- Keeps a loose 6 mm sapphire ball in the outer end of a dispenser's outlet valve, and lets the acid through to it. Trapped air spoils the dose, so the space behind the ball should hold little and be swept by the flow.
- Distances are from the valve's inner end face.
- Valve, PCTFE: a bore of 7.5 mm from 0 to 17.5 mm, then a step to the ball's 6.5 mm chamber. In use the back of the ball lies at 17.7 mm.
- Valve block: a flat floor against the end face at 0, with a 3 mm passage on the axis. The end face seals on this floor, and nothing may hold it off.
- Pure acids and ammonia, 15 to 40 °C, up to 2 bar. No rubber or steel.
- One per dispenser, 3,000 dispensers a year.

Left open, the valve's 7.5 mm bore would hold 44 x 17.2 = 760 mm³ behind the ball, in a slow stream where bubbles linger. A plain sleeve with a 3 mm bore cuts that to about 120 mm³ and makes the liquid run six times faster. The bore also continues the block's passage at the same size, and a 6 mm ball can't enter it.

The sleeve is turned from PTFE rod. PTFE stands the acids and is soft enough to press into the harder valve: it is 7.6 mm across in the 7.5 mm bore. A short taper at the leading end starts it straight.

It is pushed in until it meets the step at 17.5 mm. At 17.2 mm long it then ends 0.3 mm below the valve's end face, so that face alone seals on the block. If the sleeve creeps loose, the block's floor stops it after 0.3 mm.

The model, in OpenSCAD:

```openscad
// Ball retainer.

$fn = 96;

PLAY = 0.3;
TIGHT = 0.1;
VENT_D = 3;
LEAD_IN = 0.4;
CHAMBER_D = 7.5;
RETAINER_TO = 17.5;

r = (CHAMBER_D + TIGHT) / 2;
bore = VENT_D / 2;

// shuts the safety ball into a short chamber that the flow sweeps clear of air
rotate_extrude()
    polygon([
        [bore, PLAY],
        [r, PLAY],
        [r, RETAINER_TO - 1],
        [r - LEAD_IN, RETAINER_TO],
        [bore, RETAINER_TO]
    ]);
```
